A palletizing robot's saddle runs on two profile rails along a welded floor track. This part is the seat between one rail and its track beam.

- Rail: 3,000 mm long, foot 34 mm wide, 38 M8 screws at 80 mm pitch, the first 20 mm from the end. The screws are 30 mm long and reach 13 mm below the rail's foot.
- Beam: 3,144 mm long, 150 mm wide, with 8 mm walls and 16 mm corner radii, so its flat top is 118 mm wide. The rail's centreline lies 20 mm outward of the beam's. The rail starts 132 mm from the beam's left end.
- The screws must not touch the beam.
- After welding and straightening, the track is true only to 0.4 mm; the rail needs a flat seat.
- Load: about 11 kN downward at rest, through three blocks.
- Indoors, dusty. 60 a year.

The rail needs a true face on a beam that isn't true, and threads deeper than a tube wall offers. A flat bar of S235 does both. It is sawn to the rail's 3,000 mm, welded on, and only then ground and tapped, so the weld's distortion is cut away.

The bar is 15 mm thick and loses 0.5 mm to the grinder. The remaining 14.5 mm takes the 13 mm of screw with 1.5 mm to spare above the beam. That is 1.6 diameters of thread, ample for M8 in mild steel.

At 60 mm wide it shows 13 mm on each side of the rail's foot. With the rail 20 mm off the beam's centre, the bar's outer edge is 50 mm out, which leaves 9 mm of flat beam for the weld. The 38 holes go right through the bar. The beam shuts them below, and a tap's lead of 3 pitches, 3.75 mm, would leave full thread only to 10.75 mm, where the screws would jam before they clamp the rail. So each 6.8 mm core hole is drilled 18 mm deep from the ground face, 3.5 mm into the beam's 8 mm wall, and tapped until the full thread is 14 mm deep. The drill's point takes 2 mm more, which leaves 2.5 mm of wall.

The part in CadQuery (millimetres):

```python
"""Track rail pad."""

import cadquery as cq

GRIND = 0.5  # one cut of the grinder, off a plate or pad whose face seats


def spaced(length, pitch):
    """As many places at this pitch as a length takes, centred on it."""
    count = int((length - pitch / 2) // pitch) + 1
    return [(length - (count - 1) * pitch) / 2 + k * pitch for k in range(count)]


RAIL_PITCH = 80
PAD_W = 60
PAD_T = 15 - GRIND
TRACK_RAIL_L = 3000
TRACK_RAIL_HOLES = [(x, 0) for x in spaced(TRACK_RAIL_L, RAIL_PITCH)]
SCREW = 8

result = (
    cq.Workplane("XY")
    .box(TRACK_RAIL_L, PAD_W, PAD_T, centered=(False, True, False))
    .faces(">Z")
    .workplane(origin=(0, 0, PAD_T))
    .pushPoints(TRACK_RAIL_HOLES)
    .hole(SCREW)
)
```
